A hand truck's release button is in its grip; the lock that it frees is at the far end of a handle tube. This piece links them. The datum is the centre of the lock slider's eye.

- Slider eye: 2.7 mm, through 4.4 mm of thickness, fore and aft.
- Button bar's eye: 2.7 mm high, through 3 mm, 314 mm up and 3.5 mm toward the truck's middle.
- The tube's flats are 5.3 mm in front of and behind the datum, up to 299 mm.
- A 2.5 mm rivet crosses the tube from flat to flat, 292 mm up and 1 mm to the outside.
- It pushes the slider down 7 mm with up to 12.5 N, and pulls it up again.
- It must not come unhooked, and there is no access once the tube is on.
- Damp gets in. Yearly need: 200,000.

Push and pull over 314 mm inside a narrow tube suit a plain bent wire. It is mild steel, 2.5 mm thick and zinc-plated against damp. With pinned ends it would buckle at π² x 210,000 x 1.92 / 314² = 40 N, three times the 12.5 N load.

Each end is bent into a hook that passes through its eye. The rod lies along one flat of the tube with 0.2 mm to spare. A hook would have to move back almost 6 mm to leave the slider, so the tube itself keeps it in and no clip is needed.

The hooks are 314.2 mm apart, 0.2 mm more than the eyes. That takes up the play in both eyes, so the slider moves as soon as the button does.

Fitted between its eyes, the rod leans 3.5 mm toward the truck's middle and passes the rivet with about 1.7 mm of clearance.

The model, in CadQuery:

```python
"""Push rod. Hooked at both ends, so that the button's spring also draws the slider back"""

from math import hypot
import cadquery as cq

LEG_X = 60.5  # each leg from the middle
AXLE_D = 6
STROKE = 7
HEAD = 12
SPIGOT = 26
UPPER_X = -1
LOWER_Z = AXLE_D / 2 + HEAD
UPPER_Z = LOWER_Z + SPIGOT + HEAD
ROD_D, ROD_EYE, ROD_Y, ROD_HOOK = 2.5, 2.7, 3.85, 7.5  # a rod lies along its tube's flat, which keeps both its hooks in their eyes
SLIDER_EYE, ROD_X, ROD_TOP = SPIGOT + STROKE - 3.5, 56, 396.5  # it leans inward, clear of the rivet
ROD_RUN, ROD_RISE = ROD_X - LEG_X - UPPER_X, ROD_TOP - UPPER_Z - SLIDER_EYE
ROD_L = round(hypot(ROD_RUN, ROD_RISE) + ROD_EYE - ROD_D, 1)  # between the hooks

path = (
    cq.Workplane("YZ")
    .moveTo(ROD_Y - ROD_HOOK, 0)
    .lineTo(ROD_Y - ROD_D, 0)
    .tangentArcPoint((ROD_D, ROD_D))
    .lineTo(ROD_Y, ROD_L - ROD_D)
    .tangentArcPoint((-ROD_D, ROD_D))
    .lineTo(ROD_Y - ROD_HOOK, ROD_L)
    .wire()
)
rod = cq.Workplane("XZ", origin=(0, ROD_Y - ROD_HOOK, 0)).circle(ROD_D / 2).sweep(path)

result = rod
```
